- The hub-side half of the folding joint in a drone's arm.
- Datum: the joint's meeting face, x = 0, on the arm's axis; +x points outward, z up.
- Arm tube: 30 mm outside, ending at x = -12, with an upright 3.2 mm cross hole at x = -43.
- Moving half: 38.2 mm across. A bar 14 mm wide in z crosses its face and projects 5.5 mm to the hub side. Where y > 5, only the bar is left up to x = 10.
- Hinge pin: coiled spring pin 5 x 22 mm, pressed into both halves, upright, at x = 0, y = 13. The moving half swings 115 degrees toward +y.
- Locking sleeve: internal M40 x 1.5 thread from x = -26 to -9 when locked, then a 38.4 mm bore.
- A 10 mm bundle of leads passes through and bends with the joint.
- Locked, it carries 31 N m of bending at the face and 34 N m at the cross hole.
- Field dust and spray; 2,400 a year.

Nearly every surface here is round about the arm's axis, so I turn the socket from 6061-T6 bar and mill only the hinge and the bolt seats. Casting would still leave the thread, seat and slots to machine.

The tube's seat is 30.15 mm in diameter and 39 mm deep, for a bonded joint with a cross bolt through small flats. At that bolt 34 N m gives 34,000 / 1,300 = 26 MPa in the socket's wall, without counting the tube.

The thread runs from x = -24 to -11. In front of it a 38.2 mm nose guides the sleeve. On the pin's side two cheeks project 5.5 mm and form a fork round the moving half's bar. Opposite, a slot 5.7 mm deep takes the bar's other end and carries torsion, so the pin doesn't. Both are 14.1 mm wide, 0.1 mm over the bar.

The bore is 18 mm. Its chamfered mouth is left only above and below: the two slots cut it away at the sides, where the leads bend, and would leave sharp edges that can chafe through the insulation. So the bore runs into each slot's floor over a 0.5 mm round; behind the deeper slot the bore is only 1 mm long, so a 1 mm chamfer doesn't fit there. The slots' long edges meet the bore at a blunt 142 degrees. They are brushed to 0.5 mm after milling, which takes off only 0.03 mm and isn't drawn.

CAD program (CadQuery, mm):

```python
"""Inner socket."""

import cadquery as cq

SIDES = (1, -1)
ARM_D = 30
TUBE_PLAY = 0.15  # in closed sockets, for drawn tube that is 0.1 over size
FOLD_OD, FOLD_SEAT, FOLD_BORE, NOSE_D = 34, ARM_D + TUBE_PLAY, 18, 38.2
FOLD_THREAD = 40
THREAD_X = (-24, -11)
INNER_END, INNER_SEAT, INNER_BOLT = -51, -12, -43
PIN_D = 5
PIN_L = 22
PIN_Y = 13
PIN_SPOT_D = 6
BORE_MOUTH = 1  # chamfer at the face; the slots leave it only above and below
BORE_ROUND = 0.5  # where the bore runs into the slots' floors and the leads bend; the slots' long edges are brushed
LUG_L = 5.5
LUG_Y = 8
NOTCH_L = 10
FORK_W = 14.1
KEY_DEPTH = 5.7
BOLT_D, BOLT_FLAT, BOLT_FLAT_W = 3.2, 16.5, 8


INNER_OUTSIDE = [(INNER_END, FOLD_OD / 2 - 0.5), (INNER_END + 0.5, FOLD_OD / 2), (THREAD_X[0], FOLD_OD / 2), (THREAD_X[0], FOLD_THREAD / 2 - 1), (THREAD_X[0] + 1, FOLD_THREAD / 2),
                 (THREAD_X[1] - 0.9, FOLD_THREAD / 2), (THREAD_X[1], NOSE_D / 2), (LUG_L - 2, NOSE_D / 2), (LUG_L, NOSE_D / 2 - 2)]
INNER_INSIDE = [(INNER_END, FOLD_SEAT / 2 + 0.5), (INNER_END + 0.5, FOLD_SEAT / 2), (INNER_SEAT, FOLD_SEAT / 2), (INNER_SEAT, FOLD_BORE / 2 + 1), (INNER_SEAT + 1, FOLD_BORE / 2),
                (-BORE_MOUTH, FOLD_BORE / 2), (0, FOLD_BORE / 2 + BORE_MOUTH), (LUG_L, FOLD_BORE / 2 + BORE_MOUTH)]


def slot(x, side):
    """The cutter for a slot on one side of the axis, with its floor at x and the round that leads the bore into it."""
    r = FOLD_BORE / 2 - 0.02  # a hair inside the bore, so that the cut doesn't graze its wall
    width = cq.Workplane("XY").box(LUG_L - x + 1, 20, FORK_W, centered=(False, True, True)).translate((x - 1, side * 10, 0))
    return (
        cq.Workplane("XY")
        .moveTo(x - 1, 0)
        .lineTo(x - 1, r)
        .lineTo(x - BORE_ROUND, r)
        .tangentArcPoint((x, r + BORE_ROUND), relative=False)
        .lineTo(x, 30)
        .lineTo(LUG_L, 30)
        .lineTo(LUG_L, 0)
        .close()
        .revolve(360, (0, 0, 0), (1, 0, 0))
        .intersect(width)
    )


def cross_bolt_seats(body, x):
    for k in SIDES:
        flat = cq.Workplane("XY", origin=(x, 0, k * BOLT_FLAT)).rect(BOLT_FLAT_W, 20).extrude(k * (20 - BOLT_FLAT))
        body = body.cut(flat)
    return body.cut(cq.Workplane("XY", origin=(x, 0, 0)).circle(BOLT_D / 2).extrude(20, both=True))


def make_inner_socket():
    key_slot, fork_slot = slot(-KEY_DEPTH, -1), slot(-NOTCH_L, 1)
    lug_relief = cq.Workplane("XY").box(LUG_L, 20 + LUG_Y, 40, centered=(False, False, True)).translate((0, -20, 0))
    pin_spot = cq.Workplane("XY", origin=(0, PIN_Y, PIN_L / 2)).circle(PIN_SPOT_D / 2).extrude(20 - PIN_L / 2)
    pin_hole = cq.Workplane("XY", origin=(0, PIN_Y, 0)).circle(PIN_D / 2).extrude(20, both=True)
    body = (
        cq.Workplane("XY")
        .polyline(INNER_OUTSIDE + INNER_INSIDE[::-1])
        .close()
        .revolve(360, (0, 0, 0), (1, 0, 0))
        .cut(lug_relief)
        .cut(key_slot)
        .cut(fork_slot)
        .cut(pin_spot)
        .cut(pin_hole)
    )
    return cross_bolt_seats(body, INNER_BOLT)


result = make_inner_socket()
```
